The left cheek of a drone's camera fork has an open pocket and a pivot screw that turns; both need covering against dust and spray. Datum: the pivot's axis at the cheek's outer face.

The cheek is round about the pivot, with a radius of 17 mm. From there an arm 34 mm wide runs aft and up at 40 degrees, and ends under a deck 46.8 mm above the pivot and 76 mm aft of it. Along the arm's middle, counted from the pivot, are a 1.7 mm pilot hole at 12 mm and a round-ended pocket, 30 x 24 mm and 6 mm deep, centred at 32 mm.

The pivot's head is 7 mm across and stands 0.5 mm proud. There is no load but wind and handling. 100 a year, one for each aircraft.

With only one pilot hole to fix it, the cover could swing round its screw. A raised pad on the back prevents that: it enters the cheek's pocket by 1 mm, with 0.25 mm of play all round, and the screw only has to hold it in.

The plate follows the cheek's outline and is 2.5 mm thick. Over the pivot it has a recess 7.8 mm across and 1.2 mm deep. The screw head stands 0.5 mm proud, so 0.7 mm is left and it can turn freely. A 2.5 mm hole passes the 2.2 mm tapping screw.

The outer edge is rounded by 2 mm, except where it meets the deck and at the aft end. Pad, recess and rounding on two sides of a thin plate come out of one sintering run in PA12, with no mould and no second set-up.

The model, in FreeCAD:

```python
"""Fork cover. Closes the fork's left cheek over the pivot; its pad sits in the cheek's pocket.

The origin is on the pivot's axis, 29 mm inboard of the cheek's outer face; x points outward, y aft and z up.
"""

from math import cos, radians, sin
import FreeCAD as App
import Part
from FreeCAD import Vector


def turned(x, y, angle):
    a = radians(angle)
    return x * cos(a) - y * sin(a), x * sin(a) + y * cos(a)


THIN = 1.21
ARM_Z = 387
SOCKET_DOWN = 24
DECK_TOP = ARM_Z - SOCKET_DOWN
DECK_Z = DECK_TOP - THIN
TILT_Z = 315
FORK_LEAN = 40
FORK_R = 17
FORK_LEFT = (21, 29)
FORK_COVER_T, FORK_COVER_SCREW = 2.5, 12
FORK_FOOT = (30, 76)
FORK_TOP = DECK_Z - TILT_Z
PIVOT_ROOM = 7.8


def leaned(along, across):
    return Vector(FORK_LEFT[1], *turned(along, across, FORK_LEAN))


def fork_side(r):
    a = radians(FORK_LEAN)
    low, high = leaned(0, -r), leaned(0, r)
    low_end = leaned((FORK_FOOT[1] - low.y) / cos(a), -r)
    high_end = leaned((FORK_TOP - high.z) / sin(a), r)
    corner = Vector(FORK_LEFT[1], FORK_FOOT[1], FORK_TOP)
    return Part.Face(Part.Wire([
        Part.Arc(high, leaned(-r, 0), low).toShape(),
        Part.LineSegment(low, low_end).toShape(),
        Part.LineSegment(low_end, corner).toShape(),
        Part.LineSegment(corner, high_end).toShape(),
        Part.LineSegment(high_end, high).toShape(),
    ]))


def fork_pocket(inset):
    r = FORK_R - 5 - inset
    half = (30 - 2 * inset) / 2
    start, end = 32 - half + r, 32 + half - r
    return Part.Face(Part.Wire([
        Part.LineSegment(leaned(start, -r), leaned(end, -r)).toShape(),
        Part.Arc(leaned(end, -r), leaned(end + r, 0), leaned(end, r)).toShape(),
        Part.LineSegment(leaned(end, r), leaned(start, r)).toShape(),
        Part.Arc(leaned(start, r), leaned(start - r, 0), leaned(start, -r)).toShape(),
    ]))


cover = fork_side(FORK_R).extrude(Vector(FORK_COVER_T, 0, 0))
outer_x = FORK_LEFT[1] + FORK_COVER_T
rim = [
    e for e in cover.Edges
    if e.CenterOfMass.x > outer_x - 0.01
    and e.CenterOfMass.z < FORK_TOP - 1
    and e.CenterOfMass.y < FORK_FOOT[1] - 1
]
cover = cover.makeFillet(2, rim)
cover = cover.fuse(fork_pocket(0.25).extrude(Vector(-1, 0, 0))).removeSplitter()

pivot = Part.makeCylinder(PIVOT_ROOM / 2, 1.2, Vector(FORK_LEFT[1], 0, 0), Vector(1, 0, 0))
screw = Part.makeCylinder(
    1.25, 2 * FORK_COVER_T, leaned(FORK_COVER_SCREW, 0) - Vector(1, 0, 0), Vector(1, 0, 0)
)

result = cover.cut(pivot).cut(screw)
Part.show(result)
```
